Two vent slots in the roof of a robot's head are open to dropped screws and wire ends. They need a cover that still lets warm air out. Datum: top of the flat roof = z 0, neck axis = x 0, forward = x, centre line = y 0; mm.

- Slots: x = 42.5 to 57.5, |y| = 7 to 11.
- Two screw heads, 5.7 wide and 1.65 high, stand on the centre line at x = 42 and 52.
- Fastening points: M2.5 nuts in the roof at x = 45 and 55, y = ±17.5.
- Behind x = 36 a link rises from the roof; the roof ends at x = 68.
- Higher parts behind take a hand's push, so the cover sees only light knocks.
- It comes off with a hand tool. 20 a year, for dry rooms.

The cover is a low bridge of 1 mm 5052, 5 mm high and 26 mm wide, reaching from x = 40 to 64. That overlaps the slots on every side. The 4 mm inside clears the 1.65 mm screw heads and leaves air a way out at the open rear.

It has five bends: a front lip, two legs and two feet. The lip ends 0.3 mm above the roof, so it can't hold the feet off. The feet reach out to y = ±21, and their 2.7 mm holes leave room for the screw heads beside the legs.

Only 1 mm of flat leg remains between two bends, too little for a press brake. At 20 a year I form the laser-cut blank over a mandrel instead of making the hood taller. The top has no holes. Even through a 2.5 mm hole on the centre line, a thinner wire end could drop in and slide the 6 mm to a slot when the head moves.

CAD program (build123d, mm):

```python
"""Head hood."""

from build123d import *

COVER_SHEET = 1  # thickness, and inside radius of every bend
SEAM = 0.3  # between the front lip and the roof
CORNER = 1.5  # on free corners
M25_HOLE = 2.7
HOOD_REAR, HOOD_FRONT, HOOD_HALF, HOOD_HEIGHT, HOOD_FOOT = 40, 64, 13, 5, 21
HOOD_HOLES = [(x, s * 17.5) for x in (45, 55) for s in (-1, 1)]


def both_sides(points):
    """A whole outline, anticlockwise, from its half at +y listed from front to rear."""
    return points + [(x, -y) for x, y in reversed(points)]


def bend_axis(plane, a, b, angle, t):
    """The plane at the middle of a sheet's edge a-b (the sheet lies to its left), and the axis that a bend there turns about."""
    a, b = plane.from_local_coords(a), plane.from_local_coords(b)
    edge = Plane((a + b) / 2, x_dir=a - b, z_dir=plane.z_dir)
    return edge, Axis(edge.origin + edge.z_dir * (2 * t if angle > 0 else -t), edge.x_dir * (1 if angle > 0 else -1))


def flange_plane(plane, a, b, angle, t):
    """Where the flange beyond that bend is sketched: x along the bend, y away from it."""
    edge, axis = bend_axis(plane, a, b, angle, t)
    turned = lambda way: way.rotate(Axis((0, 0, 0), axis.direction), abs(angle))
    return Plane(axis.position + turned(edge.origin - axis.position), x_dir=edge.x_dir, z_dir=turned(edge.z_dir))


def bend(plane, a, b, angle, t):
    """Adds a bend to the piece in hand, up if the angle is positive, and gives the plane of its flange."""
    section = Face(Wire.make_polygon([plane.from_local_coords((*p, z)) for p, z in ((a, 0), (b, 0), (b, t), (a, t))]))
    revolve(section, bend_axis(plane, a, b, angle, t)[1], abs(angle))
    return flange_plane(plane, a, b, angle, t)


t = COVER_SHEET
top, half, front = Plane.XY.offset(HOOD_HEIGHT - t), HOOD_HALF - 2 * t, HOOD_FRONT - 2 * t
length, leg = front - t - HOOD_REAR, HOOD_HEIGHT - 4 * t
middle = HOOD_REAR + length / 2
with BuildPart() as hood:
    with BuildSketch(top):
        Polygon(*both_sides([(front, half), (HOOD_REAR, half)]), align=None)
    extrude(amount=t)
    with BuildSketch(bend(top, (front, -half), (front, half), -90, t)):  # front lip
        Rectangle(2 * half, HOOD_HEIGHT - 2 * t - SEAM, align=(Align.CENTER, Align.MIN))
    extrude(amount=t)
    for s in (-1, 1):  # legs and feet
        side = bend(top, *[(front - t, s * half), (HOOD_REAR, s * half)][::s], -90, t)
        with BuildSketch(side):
            Rectangle(length, leg, align=(Align.CENTER, Align.MIN))
        extrude(amount=t)
        with BuildSketch(bend(side, (length / 2, leg), (-length / 2, leg), 90, t)) as foot:
            Rectangle(length, HOOD_FOOT - HOOD_HALF - t, align=(Align.CENTER, Align.MIN))
            fillet(foot.vertices().group_by(Axis.Y)[-1], CORNER)
            with Locations(*[(s * (x - middle), y - HOOD_HALF - t) for x, y in HOOD_HOLES if y > 0]):
                Circle(M25_HOLE / 2, mode=Mode.SUBTRACT)
        extrude(amount=t)

result = hood.part
```
